At least 36 open microtubes must spin at 1,650 rpm with 200 g or more at every tip. The tubes are 10.8 mm thick and about 40 long, with a 13 mm rim to hang by.

Heights count from the shoulder of the drive spindle, which is 14 mm across. Above it stands a spigot of 9.95 mm, up to 17, then an M6 thread from 19 to 30. A 3 mm cross pin, 24 long, sits at 2.5 and drives the rotor. A hand knob, 14 mm across at its foot, screws down from above.

With tubes in place, the rotor has 103 mm of radius. The lid glass is 68 mm above the shoulder, the bearing housing 14 mm below it. Two vents in that housing, 28 mm from the axis, must be roofed against drips.

It is lifted out by hand and washed, and meets water and ethanol at up to 70 °C. We expect to make 300 a year.

Forty holes in two staggered rows of 20, at 56.5 and 66 mm radius, keep the rotor to 152 mm across. Rims in neighbouring rows stay about 2.7 mm apart.

The holes lean 40°, which throws the tips out to 81 and 91 mm, or 247 and 276 g. Upright tubes in the inner row would reach only 0.0565 × 173² / 9.81 = 172 g. The outer part is a cone at the same angle, so every hole meets it squarely. Holes are 11 mm, with a lead-in 12.2 mm wide at the surface that still carries the 13 mm rim.

It is turned from 6061 aluminium, light to lift and unharmed by water and ethanol. The 5 mm wall is barely loaded: at 13 m/s a ring without holes sees 2,700 × 13² = 0.5 MPa, and holes and tubes could raise that tenfold without harm. The middle has no tube holes and roofs the vents.

The hub is 20 mm high, so the knob clamps it above the spigot. A 3.3 mm slot with chamfered edges finds the pin. It is 5 mm deep, so the hub rests on the shoulder.

CAD program (build123d, mm):

```python
"""Rotor."""

from math import radians, sqrt, tan
from build123d import *

ROTOR_R, ROTOR_FLAT, ROTOR_H, ROTOR_T, ROTOR_ANGLE = 76, 46, 20, 5, 40
TUBE_HOLE, TUBE_ROWS, TUBE_COUNT = 11, (56.5, 66), 20  # holes for 1.5 and 2 ml tubes
DRIVE_SLOT = (3.3, 5)
SLOT_LEAD = 0.8
CUT = Mode.SUBTRACT
TUBES = [Rot(0, 0, 360 / TUBE_COUNT * (i + row / 2)) * Pos(r, 0, ROTOR_H + (r - ROTOR_FLAT) * tan(radians(ROTOR_ANGLE))) * Rot(0, -ROTOR_ANGLE, 0)
         for row, r in enumerate(TUBE_ROWS) for i in range(TUBE_COUNT)]


def rod(d, z0, z1, mode=Mode.ADD):
    with Locations((0, 0, (z0 + z1) / 2)):
        Cylinder(d / 2, z1 - z0, mode=mode)


def slab(length, width, z0, z1, x=0, y=0, mode=Mode.ADD):
    with Locations((x, y, (z0 + z1) / 2)):
        Box(length, width, z1 - z0, mode=mode)


def turned(*profile):
    """Body of revolution from (r, z) corners; a third number rounds the corner."""
    with BuildPart() as body:
        with BuildSketch(Plane.XZ) as half:
            Polygon(*[p[:2] for p in profile], align=None)
            for r, z, radius in (p for p in profile if len(p) == 3):
                fillet(half.vertices().sort_by_distance((r, z, 0))[0], radius)
        revolve(axis=Axis.Z)
    return body.part


RISE, KNEE, WEB_Z = tan(radians(ROTOR_ANGLE)), ROTOR_FLAT + ROTOR_T * tan(radians(ROTOR_ANGLE / 2)), ROTOR_H - ROTOR_T
ROTOR_TOP = ROTOR_H + (ROTOR_R - 3 - ROTOR_FLAT) * RISE
ROTOR_UNDER = [(13, 0), (13, WEB_Z - 3), (16, WEB_Z), (KNEE, WEB_Z), (ROTOR_R, WEB_Z + (ROTOR_R - KNEE) * RISE)]
ROTOR_DISH = [(ROTOR_R - 3, ROTOR_TOP), (ROTOR_FLAT, ROTOR_H), (5, ROTOR_H)]

with BuildPart() as rotor:
    add(turned((5, 0), *ROTOR_UNDER, (ROTOR_R, ROTOR_TOP), *ROTOR_DISH))
    with Locations(*TUBES):
        rod(TUBE_HOLE, -ROTOR_T - 1, 0, CUT)
        add(turned((0, -0.6), (TUBE_HOLE / 2, -0.6), (TUBE_HOLE / 2 + 1.6, 1), (0, 1)), mode=CUT)  # lead-in
    slab(30, DRIVE_SLOT[0], 0, DRIVE_SLOT[1], mode=CUT)  # takes the drive pin
    with BuildSketch(Plane.YZ):
        Rectangle(*[(DRIVE_SLOT[0] / 2 + SLOT_LEAD) * sqrt(2)] * 2, rotation=45)  # lead-in
    extrude(amount=15, both=True, mode=CUT)

result = rotor.part
```
